At the end of a slim aircraft body, 64 to 80 mm wide, one part must carry the motor and a V-tail. Its front face is x 0; heights are from the sole of the aircraft's front skid.

The motor's plate lies against x 116, with four M3 screws on a 50 mm circle about height 147; it brings 0.85 N m, and, with motor and propeller, 0.3 kg at 10.8 g. The two tail hinge lines start at x 59, height 151, rise 35° and sweep back 11.5°. Parallel to each, 55 mm ahead, an 8 mm carbon rod holds a panel that the air loads with 30 N, 165 mm outside the body. An 8 mm wide servo drives each hinge line, and an M3 screw holds a root fairing 38 mm ahead of it. Two longerons, 3 mm thick, end at the front at height 156. The body is two shells, 1.45 mm thick, which are glued to the part; they meet in a seam along both sides at height 160, backed ahead of the part by 1 mm strips. Cooling air and motor leads pass through. Yearly: 100.

Rods, servos and screws all stand at compound angles, and must be true to one another, or the tail flies crooked. One sintered PA12 piece fixes them all at once; milled or built up, each seat would need its own set-up or jig.

It is a spine 2.4 mm thick between a 3 mm front wall and a 7 mm rear ring, which holds threaded inserts for the motor's plate. A 42 mm opening in the ring, and two of 26 mm in front, pass air and leads.

Each rod is glued into a 12 mm boss that holds nearly 30 mm of it. The panel's 30 × 0.165 = 5 N m gives a peak pressure of about 4.5 MPa there, which nylon bears. The servos drop into pockets with 0.2 mm of play each side, and are screwed from outside.

Steps at the front carry the longerons' ends, and thin angles along both sides back the body's seam.

The model, in CadQuery:

```python
"""Tail block. Sockets for the tail rods, seats for the servos and the ring for the firewall, on one spine; it takes the longerons' ends, and backs the seam.

x runs aft from the aircraft's nose, so the front face is at x 1098; y runs to the right, and z up from the sole of the front skid."""

import math
import cadquery as cq

SIDES = (1, -1)  # right, left
BOND = 0.15
PILOT = 1.7
SHELL = 1.45
CHINE_Z, NOSE_DROP, DROP_END, HULL_END = 160, 12, 120, 1232
HULL = [(0, 0, 0, 148, 148, 148), (10, 19, 12, 165, 170, 110), (40, 38, 26, 183, 191, 69), (120, 63, 42, 206, 214, 25),
        (230, 81, 49, 221, 228, 11), (360, 89, 48, 222, 228, 13), (480, 85, 45, 217, 222, 25), (600, 73, 42, 210, 215, 48),
        (720, 59, 37, 204, 209, 76), (870, 50, 30, 197, 202, 99), (1020, 44, 24, 190, 195, 109), (1130, 38, 21, 183, 187, 112),
        (HULL_END, 32, 18, 175, 178, 114)]
BELLY_FULLNESS, BELLY_DRAFT, CREASE_BLEND, RIM_GAP = 2.8, 0.12, 5, 0.1  # these shape the body's section
TAIL_BLOCK_X = 1098
STRIP_T = 1
STRIP_LAP = 10
LONGERON_W = 9
LONGERON_Z = 155.8
TAIL_Z, DIHEDRAL = 151, 35
TAIL = {1: cq.Location((0, 0, TAIL_Z), (1, 0, 0), DIHEDRAL), -1: cq.Location((0, 0, TAIL_Z), (1, 0, 0), 180 - DIHEDRAL)}
TAIL_HINGE_X = 1157
TAIL_SWEEP = 11.5
TAIL_HINGE = cq.Location((TAIL_HINGE_X, 0, 0), (0, 0, 1), -TAIL_SWEEP)  # y along the hinge line
STUB_SCREW_X = -38
STUB_INSERT_Y = 26.5
TAIL_ROD_X, TAIL_ROD_D, TAIL_ROD_Y = -55, 8, (-4, 255)  # from the hinge line
MICRO_TOP = 28
MICRO_LUGS = (-20, 8.5)
THRUST_Z = 147
FIREWALL_X = 1214
FIREWALL_PCD = 50


def block(x, y, z, at=cq.Location()):
    """A box between these limits."""
    return cq.Solid.makeBox(abs(x[1] - x[0]), abs(y[1] - y[0]), abs(z[1] - z[0]), cq.Vector(min(x), min(y), min(z))).moved(at)


def boss(d, start, end, at=cq.Location()):
    """A cylinder from one point to another."""
    way = cq.Vector(end) - cq.Vector(start)
    return cq.Solid.makeCylinder(d / 2, way.Length, cq.Vector(start), way).moved(at)


def both(half):
    return -half, half


def corners(side):
    return [(u * side / 2, v * side / 2) for u in SIDES for v in SIDES]


def steps(start, end, count):
    return [start + (end - start) * k / count for k in range(count + 1)]


def curve(points):
    return cq.Edge.makeSpline(points, parameters=[float(k) for k in range(len(points))])


def closed(*edges):
    """A wire through these edges in turn, with straight lines across the gaps."""
    path = []
    for edge, following in zip(edges, edges[1:] + edges[:1]):
        a, b = edge.endPoint(), following.startPoint()
        path.append(edge)
        if (a - b).Length > 1e-4:
            path.append(cq.Edge.makeLine(a, b))
    return cq.Wire.assembleEdges(path)


def fair(knots, values):
    """The natural cubic spline through these values: a draughtsman's batten."""
    n, h = len(knots), [b - a for a, b in zip(knots, knots[1:])]
    pivot, load, bend = [1.0] * n, [0.0] * n, [0.0] * n
    for i in range(1, n - 1):
        carry = h[i - 1] / pivot[i - 1] if i > 1 else 0
        pivot[i] = 2 * (h[i - 1] + h[i]) - carry * h[i - 1]
        load[i] = 6 * ((values[i + 1] - values[i]) / h[i] - (values[i] - values[i - 1]) / h[i - 1]) - carry * load[i - 1]
    for i in range(n - 2, 0, -1):
        bend[i] = (load[i] - h[i] * bend[i + 1]) / pivot[i]

    def at(s):
        i = min(max(sum(knot <= s for knot in knots) - 1, 0), n - 2)
        b = (s - knots[i]) / h[i]
        return (1 - b) * values[i] + b * values[i + 1] + (((1 - b) ** 3 - 1 + b) * bend[i] + (b ** 3 - b) * bend[i + 1]) * h[i] ** 2 / 6
    return at


BATTENS = [fair([math.sqrt(row[0]) for row in HULL], [row[k] for row in HULL]) for k in range(1, 6)]


def chine_z(x):
    return CHINE_Z - NOSE_DROP * max(1 - x / DROP_END, 0) ** 2


def belly(x, u):
    """A point under the chine; u runs from -1 at the left chine over the keel to 1."""
    width, _, _, _, keel = (batten(math.sqrt(x)) for batten in BATTENS)
    across, down = math.sin(u * math.pi / 2), math.cos(u * math.pi / 2)
    r = (abs(across) ** BELLY_FULLNESS + abs(down) ** BELLY_FULLNESS) ** (-1 / BELLY_FULLNESS)
    return x, width * r * across * (1 - BELLY_DRAFT * r * down), chine_z(x) - (chine_z(x) - keel) * r * down


def deck(x, u):
    """A point over the chine; u runs from the crown (0) over the deck (to -1), the crease and the right facet (to -3); to the left it is positive."""
    width, half, edge, crown, _ = (batten(math.sqrt(x)) for batten in BATTENS)
    rim, t = chine_z(x) + RIM_GAP * min(x, 1), abs(u)
    blend = CREASE_BLEND * half / math.hypot(half, 2 * CREASE_BLEND)
    share, down = 1 - blend / half, blend / math.hypot(width - half, edge - rim)
    a = (half * share, crown - (crown - edge) * share / (2 - share))
    b = (half + (width - half) * down, edge + (rim - edge) * down)
    if t <= 1:
        y, z = a[0] * t, crown + (a[1] - crown) * t * t
    elif t <= 2:
        y, z = ((2 - t) ** 2 * p + 2 * (2 - t) * (t - 1) * c + (t - 1) ** 2 * q for p, c, q in zip(a, (half, edge), b))
    else:
        y, z = (p + (q - p) * (t - 2) for p, q in zip(b, (width, rim)))
    return x, -math.copysign(y, u), z


def inset(surface, x, u, wall):
    """The point at station x that lies one wall inside the surface (outside, if negative)."""
    if not wall:
        return cq.Vector(surface(x, u))
    source = max(x - wall, 0.01) if x < 20 else x
    for _ in range(8):
        point = cq.Vector(surface(source, u))
        along = cq.Vector(surface(source * 1.0001, u)) - point
        across = cq.Vector(surface(source, u + 1e-5)) - cq.Vector(surface(source, u - 1e-5))
        normal = along.normalized().cross(across.normalized()).normalized()
        if abs(source + wall * normal.x - x) < 1e-4:
            break
        source = x - wall * normal.x
    place = point + normal * wall
    return cq.Vector(x, place.y, place.z)


def belly_edges(x, wall, reach=1):
    return [curve([inset(belly, x, u, wall) for u in steps(-reach, reach, 20)])]


def deck_edges(x, wall, reach=3):
    knots = (-reach, -2, -1, 1, 2, reach)
    return [curve([inset(deck, x, u, wall) for u in steps(a, b, 4)]) for a, b in zip(knots, knots[1:])]


def hull_outline(x, wall):
    """The whole section, with its corners at the chine clipped."""
    return closed(*belly_edges(x, wall, 0.985), *deck_edges(x, wall, 2.92))


def chine_section(x, play):
    """An angle that lies against both shells, behind their seam on the right."""
    width, half, edge, _, keel = (batten(math.sqrt(x)) for batten in BATTENS)
    low, high = 1 - STRIP_LAP / (chine_z(x) - keel) / (math.pi / 2), STRIP_LAP / math.hypot(width - half - 3, edge - chine_z(x) - 4) - 3
    faces = []
    for wall in (SHELL + BOND + play, SHELL + BOND + STRIP_T + play):
        rim, top, side = inset(deck, x, -3, wall), inset(deck, x, high, wall), inset(belly, x, 1, wall).y - 0.05
        corner = rim + (top - rim) * ((rim.y - side) / (rim.y - top.y))
        faces.append([inset(belly, x, low, wall), corner, top])
    return cq.Wire.makePolygon(faces[0] + faces[1][::-1], close=True)


def chine_angle(start, end, play=0.0):
    return cq.Solid.makeLoft([chine_section(s * s, play) for s in steps(math.sqrt(start), math.sqrt(end), round(math.sqrt(end) - math.sqrt(start)) + 4)])


def inside_strip(x, down):
    """Half width inside the chine strips and their bond line, so far under the chine."""
    return inset(belly, x, 1 - down / (chine_z(x) - BATTENS[-1](math.sqrt(x))) / (math.pi / 2), SHELL + STRIP_T + 2 * BOND).y


def longeron_y(x):
    """Outer edge of the longerons."""
    return inside_strip(x, CHINE_Z - LONGERON_Z) - 0.05


def micro_seat(at):
    """The block that takes a micro servo, whose output lies along y."""
    return block((MICRO_LUGS[0] - 3, MICRO_LUGS[1] + 3), (MICRO_TOP - 14, MICRO_TOP - 5), both(5.6), at)


def micro_pocket(piece, at):
    """The piece, with room for the servo and pilot holes for its screws."""
    piece = piece.cut(block((-17.7, 6.2), (MICRO_TOP - 17.5, MICRO_TOP + 4), both(4.2), at))
    for x in MICRO_LUGS:
        piece = piece.cut(boss(PILOT, (x, MICRO_TOP - 15, 0), (x, MICRO_TOP, 0), at))
    return piece


FIREWALL_HOLES = [(y, THRUST_Z + z) for y, z in corners(FIREWALL_PCD / math.sqrt(2))]

front, ring = TAIL_BLOCK_X, FIREWALL_X - 7
spine = (
    cq.Workplane(obj=block((front, front + 3), both(50), (100, 200)))
    .cut(boss(26, (front - 1, -14, 135), (front + 4, -14, 135)))
    .cut(boss(26, (front - 1, 14, 135), (front + 4, 14, 135)))
    .union(block((ring, FIREWALL_X), both(50), (100, 200)))
    .cut(boss(42, (ring - 1, 0, THRUST_Z), (FIREWALL_X + 1, 0, THRUST_Z)))
    .union(block((front, ring + 1), both(1.2), (150, 200)))
    .cut(block((ring - 26, ring + 2), both(2), (140, 169)))
    .cut(boss(18, (1124, -2, 171), (1124, 2, 171)))
)
for side in SIDES:
    hinge = TAIL[side] * TAIL_HINGE
    spine = (
        spine.union(boss(TAIL_ROD_D + 4, (TAIL_ROD_X, TAIL_ROD_Y[0] - 6, 0), (TAIL_ROD_X, 40, 0), hinge))
        .union(micro_seat(hinge))
        .union(boss(9, (STUB_SCREW_X, STUB_INSERT_Y - 7, 0), (STUB_SCREW_X, 40, 0), hinge))
        .union(block((TAIL_ROD_X, MICRO_LUGS[0] - 2), (STUB_INSERT_Y - 7, MICRO_TOP - 5), both(1.5), hinge))
    )
spine = spine.union(block((1143, 1166), both(8), (158, 163)))
for side in SIDES:
    spine = spine.union(block((front - 20, front + 1), (side * (longeron_y(front) - LONGERON_W), side * (longeron_y(front) - 0.8)), (LONGERON_Z - 4, LONGERON_Z - BOND)))

hull = cq.Solid.makeLoft([hull_outline(x, SHELL + BOND) for x in steps(front - 25, HULL_END, 5)])
rail = chine_angle(front + 1, ring + 1, 0.05)
spine = spine.intersect(hull, clean=True).union(rail).union(rail.mirror("XZ"))

for side in SIDES:
    hinge = TAIL[side] * TAIL_HINGE
    spine = (
        spine.cut(block((MICRO_LUGS[0] - 2.7, MICRO_LUGS[1] + 2.7), (MICRO_TOP - 5, 45), both(5.4), hinge))
        .cut(boss(TAIL_ROD_D + 0.2, (TAIL_ROD_X, TAIL_ROD_Y[0] - 0.5, 0), (TAIL_ROD_X, 41, 0), hinge))
    )
    spine = micro_pocket(spine, hinge)
    spine = spine.cut(boss(4, (STUB_SCREW_X, STUB_INSERT_Y - 8, 0), (STUB_SCREW_X, 41, 0), hinge))
for y, z in FIREWALL_HOLES:
    spine = spine.cut(boss(4, (ring - 1, y, z), (FIREWALL_X, y, z)))

result = spine
```
